Two status lights of a drive tray, a ring and a spot within it, have to be led from a lamp board to the front. Along the common axis, measured from the board, the lamps are up to 1.1 mm high. A housing wall lies at 5.8 to 7.0 mm, with an 11.2 mm hole and, behind it, two opposite keyways 2.8 mm wide and 0.8 mm deep that reach 6.35 mm from the axis. The shut handle occupies 11.1 to 13.8 mm, with an 11.6 mm window; it swings away on a pin 41.8 mm to the side. A black cone, 12.1 mm long, 5.6 mm across at the board and 7.6 mm at the front, stands on the board between the two lights. Production is 300,000 a year, in V-0 material.

One clear moulding can carry both lights if the black cone fits inside it. The material is untinted clear PC V0. A dark grey tint would hide the unlit lamps, but it fails the ring: its light crosses 12.4 mm of plastic, from 1.2 to 13.6 mm, and the spot's only 1.5 mm, so a grey that passes half of the spot's light passes about 0.3% of the ring's (0.5^(12.4/1.5)). The price of clear plastic is that the lamps and the black cone can be seen through the front when the lights are off.

The tube is 11 mm outside with an 8.4 mm bore, so its wall, about 1.3 mm thick, leads the ring's light forward. The bore narrows slightly to the front for release from the core, and still clears the cone's 7.6 mm rim. A front wall about 1.5 mm thick closes the tube, with a slight dome over the spot.

Two feet stand on the board and end at 5.8 mm against the housing wall. Board and wall trap the lens without glue, and the keyways stop it turning. The tube itself starts at 1.2 mm, above the lamps.

Ahead of 11.1 mm the diameter drops to 10.2 mm. That leaves 0.7 mm all round in the handle's window, which shifts sideways by about 0.2 mm as it swings off the lens.

The part in CadQuery (millimetres):

```python
"""Lens, in untinted clear PC V0. A light-guide tube on two feet; z = 0 is the light board."""

import math

import cadquery as cq

SHEET = 0.5
DRAFT = 0.5
PLATE_Y = -0.2
BACK = PLATE_Y - SHEET
FRONT = -15.3
HOUSING_Y = -8.5
HOUSING_WALL = 1.2
LEG_REACH = 6.15
LENS_D = 10.2
LENS_TUBE = 11
LENS_BORE = 8.4
LED_ROOM = 1.2
LENS_FOOT = (2.4, 1.15)
BOARD_T = 0.8
SEAT = BACK - BOARD_T
LENS_SHOULDER = SEAT - HOUSING_Y - HOUSING_WALL

shoulder, face, r = LENS_SHOULDER, SEAT - FRONT, LENS_D / 2
tube, bore = LENS_TUBE / 2, LENS_BORE / 2

# The domed front is a shallow sphere, 0.2 high, with its crown on the axis
dome_r = ((r - 1.7) ** 2 + 0.2 ** 2) / (2 * 0.2)
half = math.asin((r - 1.7) / dome_r) / 2
dome_mid = (dome_r * math.sin(half), face - dome_r * (1 - math.cos(half)))

lens = (
    cq.Workplane("XZ")
    .polyline([
        (0, face - 1.5), (bore - 0.3, face - 1.6), (bore, LED_ROOM), (tube - 0.06, LED_ROOM),
        (tube, shoulder), (tube - 0.06, face - 3), (r, face - 2.7),
        (r - 0.03, face - 0.6), (r - 0.4, face - 0.2), (r - 1.4, face - 0.2),
        (r - 1.55, face - 0.35), (r - 1.7, face - 0.2),
    ])
    .threePointArc(dome_mid, (0, face))
    .close()
    .revolve(360, (0, 0), (0, 1))
)

# Feet, drawn at the shoulder and tapering down to the board
feet = (
    cq.Workplane(cq.Plane(origin=(0, 0, shoulder), xDir=(0, 1, 0), normal=(0, 0, -1)))
    .rarray(2 * LEG_REACH - LENS_FOOT[1], 1, 2, 1)
    .rect(LENS_FOOT[1], LENS_FOOT[0])
    .extrude(shoulder, taper=DRAFT)
)

result = lens.union(feet)
```
